- Closes the gap between the fixed and the turning side of a robot joint, and covers a clamp beneath it.
- Measured along the joint axis from the fixed face:
  - fixed face, from 174 to at least 178 mm across
  - unbroken round land, 174 mm across, 0 to 2 mm
  - split clamp of the same diameter, 3 to 21 mm
  - turning edge at 15.5 mm, from 177 to 184 mm across
- Water must not reach the clamp's splits from either side.
- The joint turns up to 125°/s, a full turn each way.
- Carton dust, hose cleaning, some grease.
- It has to go on without tools.
- 1000 a year.

One piece of nitrile rubber can seal both sides, because one side stands still. The bore is 171.4 mm, 1.5% under the land, so the ring grips by itself. On its back a bead, 0.4 mm high, is pressed into the fixed face just outside the land. Water then cannot creep under the ring to the splits.

Once on the land, the body is 184 mm across, flush with the turning part, and it ends 1.2 mm short of it. A thin lip bridges that gap. It narrows from 1.2 to 0.4 mm and is 0.5 mm too long, so the turning edge bends it back lightly. The edge passes it at only 0.2 m/s, so grease is enough against wear.

The ring is pressed in a mould, which forms bead and lip at once. The model shows it free, before it is stretched. It grows by about 2.6 mm on the land, so every diameter is 2.6 mm smaller than its fitted size, and the free body is 181.4 mm across. If only the bore were smaller, the fitted body would be 186.5 mm across, the lip's tip would lie at 184 mm and more, off the turning edge, and the bead would hang over the rim of a 178 mm face, so the ring would not seal.

The model, in CadQuery:

```python
"""Large seam ring. Rubber ring whose greased lip seals the turning gap of a joint. Its bore and bead seal on the fixed piece, so that nothing reaches the clamp's splits.
The fixed face lies at z = -12, and the turning edge at z = 3.5. The ring is drawn free: on the land, its diameters grow by about 2.6 mm. Bead and lip are drawn unpressed."""

import cadquery as cq

EDGE = 0.4  # lead-in on every turned edge
LAND = 2  # behind a shoulder: an unbroken seat, of the clamp's diameter, for the seam ring

width, clamp = 18, 174
barrel, seam_width = 184, 15.5
z_seam = -width / 2 - 1 - LAND
z_skirt = z_seam + seam_width
SEAL_GAP, LIP_PRESS = 1.2, 0.5  # a seam ring's lip spans the gap, and is bent back by the housing that turns on it
SEAM_STRETCH, SEAM_BEAD = 0.015, 0.4  # a seam ring grips its land, and its bead is pressed into the face behind it


def bead(bore, z, height):
    """On the back of a rubber ring, just outside the clamp's diameter."""
    return [(bore, z), (clamp / 2 + 0.2, z - height), (clamp / 2 + 0.8, z - height), (clamp / 2 + 1.4, z)]


def seam_ring_profile():
    """Laid out as fitted on the land, then drawn in by the stretch to the ring's free size."""
    bore, rim, top, tip = clamp / 2, barrel / 2, z_skirt - SEAL_GAP, z_skirt + LIP_PRESS
    fitted = [
        *bead(bore, z_seam, SEAM_BEAD),
        (rim - EDGE, z_seam), (rim, z_seam + EDGE),
        (rim, top), (rim - 0.8, top), (rim - 0.9, tip), (rim - 1.3, tip), (rim - 2, top),
        (bore + EDGE, top), (bore, top - EDGE),
    ]
    return [(r - bore * SEAM_STRETCH, z) for r, z in fitted]


result = cq.Workplane("XZ").polyline(seam_ring_profile()).close().revolve(360, (0, 0, 0), (0, 1, 0))
```
